- Seals a centrifuge lid to its rotor, and is also the spring that clicks the lid's lock home.
- Datum: the upper face of the groove in the lid; heights down from it.
- Groove: open outward, 2.0 high, bottom radius 77.5, lower lip radius 80. The upper face runs on to radius 84.8.
- Rotor: flat seat 2.4 below the datum, radius 82 to 84.6, then an upright wall to the rim at 0.7 below. The seal must not fold out through that gap.
- The lid may sit 0.3 high.
- Push on the lid: at least 25 N, and under about 100 N for an easy lock.
- 13,100 rpm at -9 °C; steam at 121 °C; ethanol.
- 1,000 a year, plus spares.

The push has to stay low and nearly constant over 0.3 mm of height error, which suits a bending lip better than a squeezed cord. Silicone of 60 Shore A keeps its spring from cold chamber to autoclave.

The foot is 2 mm thick and fills the groove. I mould the ring 0.8 mm smaller in radius, so that it is stretched 1% and hugs the groove's bottom. The lip slopes down and its rounded tip ends 0.9 mm below the seat, so it is still bent by 0.6 mm if the lid sits high. I estimate 40 to 70 N, to be tested.

Spin throws the lip outward. Its tip is blunt, 1.8 mm thick against the 0.7 mm gap, to keep it from folding through. The compression mould parts at the back of the foot and the end of the lip, clear of the sealing bands.

The part in FreeCAD (millimetres):

```python
"""Lid seal. Silicone, 60 Shore A, as moulded. Its lip presses with 40 to 70 N, harder at speed, and lifts as a relief at 0.6 bar."""

import math

import FreeCAD as App
import Part
from FreeCAD import Vector

EDGE = 0.5
SEAL_R, SEAL_H, KNEE_R, KNEE_BACK, SEAL_TIP_R, SEAL_TIP_H, SEAL_DROP = 77.5, 2, 81, 0.2, 83.8, 1.8, 1.5  # a blunt tip, which spin can't fold over the rim
SEAL_STRETCH = 0.8  # it is moulded so much smaller in radius, to hug the groove
SEAL_SECTION = [(r - SEAL_STRETCH, z, radius) for r, z, radius in [
    (SEAL_R, 0, 0.4), (KNEE_R + KNEE_BACK, 0, 1), (SEAL_TIP_R, SEAL_TIP_H - SEAL_H - SEAL_DROP, 0.4),
    (SEAL_TIP_R, -SEAL_H - SEAL_DROP, 0.3), (KNEE_R, -SEAL_H, EDGE), (SEAL_R, -SEAL_H, 0.4)]]
corners = [Vector(r, 0, z) for r, z, radius in SEAL_SECTION]

# each rounded corner as the start, middle and end of its arc
arcs = []
for i, (r, z, radius) in enumerate(SEAL_SECTION):
    corner = corners[i]
    back = (corners[i - 1] - corner).normalize()
    ahead = (corners[(i + 1) % len(corners)] - corner).normalize()
    half = back.getAngle(ahead) / 2
    setback = radius / math.tan(half)
    inward = (back + ahead).normalize()
    arcs.append((corner + back * setback,
                 corner + inward * (radius / math.sin(half) - radius),
                 corner + ahead * setback))

edges = []
for i, (start, middle, end) in enumerate(arcs):
    edges.append(Part.Arc(start, middle, end).toShape())
    edges.append(Part.LineSegment(end, arcs[(i + 1) % len(arcs)][0]).toShape())

section = Part.Face(Part.Wire(edges))
solid = section.revolve(Vector(0, 0, 0), Vector(0, 0, 1), 360)

result = solid
Part.show(result)
```
